This part closes the top of a drone's round battery pack, keeps fingers off live metal up to 11.3 mm high, steadies the pack in a tube of 98.3 mm bore, and gives a lifting cord two holds for about 1.9 kg. From the pack's axis and top face, M3 tie rods rise 41 mm out at 90°, 210° and 330°; a 26 x 11 mm power socket comes up at (0, -35), with a 30 mm long flange at 12 mm height, and a 7 x 16 mm signal socket 38.5 mm out at 150°. When the aircraft is closed, a metal skirt 45.5 to 49.1 mm from the axis comes down to 21.5 mm height and must press the pack down through 2 mm rubber pads at 115°, 235° and 355°. The yearly need is 150.

A cap of 91 mm diameter and 13.2 mm height covers the live parts, with 12 mm of room inside and 1.2 mm walls. The two sockets pass through close-fitting windows, and the roof rests on the power socket's flange.

Three posts rise to 19.8 mm. With a 2 mm pad on top they reach 21.8 mm, so the skirt squeezes each pad by 0.3 mm. Sintered heights vary by about 0.3 mm, which alone can use up that squeeze and leave the pack loose. So each pack is measured in its tube with the pads laid on loose. Any pad that lies more than 12.7 mm below the tube's rim gets 0.1 mm plastic shims of 6 mm diameter under it until it reaches that level, and then the pads are bonded on. The posts stand out to a radius of 48.7 mm, which leaves 0.45 mm to the tube and centres the pack.

The tie nuts sit at the bottom of wells on a 1.5 mm floor, so they clamp the lid without opening the live space. Two printed eyes take the cord; each carries about 9 N on 13.6 mm², under 1 MPa. The 1.2 mm roof under them works harder: as a round plate of 44.3 mm radius it takes about 3.6 N mm on each millimetre of width, which over 1.2²/6 = 0.24 mm² is 15 MPa, a third of what sintered PA12 bears. PA12 insulates, and sintering forms wells, posts and eyes together.

The part in CadQuery (millimetres):

```python
"""Pack lid. It covers all that is live, centres the pack in its tube, and has two eyes for the cord that lifts it."""

import math
import cadquery as cq

LEG_Z = 205
SEAM_Z = 386
CLEAR = {2: 2.4, 2.2: 2.6, 2.5: 2.9, 3: 3.4, 4: 4.3, 5: 5.5}
BAND_H = 6  # height of a ring that sits on top of the pack's tube
SKIRT_H = 13
BATTERY_PADS = ((-7, -35), (7, -35))  # plus, minus
CELL_L = 70.2
PACK_R = 45.5
PLATE_T = 1.5
PACK_WALL = 1.2
PACK_ROOM = 12
PACK_POSTS, PACK_POST_R, PAD_D, PAD_H, PAD_SQUEEZE = (115, 235, 355), 45.4, 6, 2, 0.3  # the bulkhead's skirt presses the pack down on three pads, with shims under any that lies low
CORD_EYES, CORD_EYE = ((15, 2), (-15, 2)), 4
TIE_R = 41
MINUS_BAY, PLUS_BAY, LINK_BAY = 270, 30, 150  # the three hollows beside the cells; a place in one is given as (outward, across)
BUS_T = 0.4
POWER_L = 26
POWER_W = 11
SIGNAL_R = 38.5
SIGNAL_L = 16
SIGNAL_W = 7
FRAME_H = 12
FRAME_FLOOR = 3
FRAME_LOW = LEG_Z - FRAME_H / 2
SEAM_LOW = SEAM_Z - BAND_H / 2
SKIRT_LOW = SEAM_LOW - SKIRT_H
TIER_H = CELL_L + 2 * BUS_T + PLATE_T
PACK_Z = FRAME_LOW + FRAME_FLOOR
PACK_TOP = PACK_Z + PLATE_T + 2 * TIER_H


def polar(r, angle):
    return r * math.cos(math.radians(angle)), r * math.sin(math.radians(angle))


def bay(angle, place, z=0):
    """A place in one of the pack's hollows, its x pointing outward."""
    return cq.Location((0, 0, 0), (0, 0, 1), angle) * cq.Location((*place, z))


def signal_outline(margin):
    """A signal connector in plan, with so much all round it."""
    plan = cq.Sketch().rect(SIGNAL_W + 2 * margin, SIGNAL_L + 2 * margin).vertices().fillet(1 + margin)
    return plan.moved(bay(LINK_BAY, (SIGNAL_R, 0)))


TIES = [polar(TIE_R, angle + 60) for angle in (MINUS_BAY, PLUS_BAY, LINK_BAY)]
POWER = (0, BATTERY_PADS[0][1])

high, well = PACK_ROOM + PACK_WALL, 5.2
pads = (
    cq.Workplane("XY")
    .polarArray(PACK_POST_R, PACK_POSTS[0], 360, 3)
    .circle(PAD_D / 2 + 0.3)
    .extrude(SKIRT_LOW - PAD_H + PAD_SQUEEZE - PACK_TOP)
)
room = (
    cq.Workplane("XY")
    .circle(PACK_R - PACK_WALL)
    .extrude(PACK_ROOM)
    .cut(cq.Workplane("XY").pushPoints(TIES).circle(well + PACK_WALL).extrude(PACK_ROOM))
)
# wells for the tie nuts
wells = cq.Workplane("XY").workplane(offset=PLATE_T).pushPoints(TIES).circle(well).extrude(high)
tie_holes = cq.Workplane("XY").pushPoints(TIES).circle(CLEAR[3] / 2).extrude(2 * PLATE_T, both=True)
signal = cq.Workplane("XY").workplane(offset=PACK_ROOM).placeSketch(signal_outline(0.4)).extrude(PACK_WALL)
power = (
    cq.Workplane("XY")
    .workplane(offset=PACK_ROOM)
    .center(*POWER)
    .rect(POWER_L + 0.6, POWER_W + 0.6)
    .extrude(PACK_WALL)
    .edges("|Z")
    .fillet(2.3)
)
eyes = (
    cq.Workplane("XY")
    .workplane(offset=high)
    .pushPoints(CORD_EYES)
    .box(CORD_EYE + 2, CORD_EYE, CORD_EYE, centered=(True, True, False))
)
cord_holes = (
    cq.Workplane("XZ")
    .pushPoints([(x, high + 1.4) for x, y in CORD_EYES])
    .circle(1.3)
    .extrude(2 * CORD_EYE, both=True)
)

lid = (
    cq.Workplane("XY")
    .circle(PACK_R)
    .extrude(high)
    .union(pads)
    .cut(room)
    .cut(wells)
    .cut(tie_holes)
    .cut(signal)
    .cut(power)
    .union(eyes)
    .cut(cord_holes)
)

result = lid
```
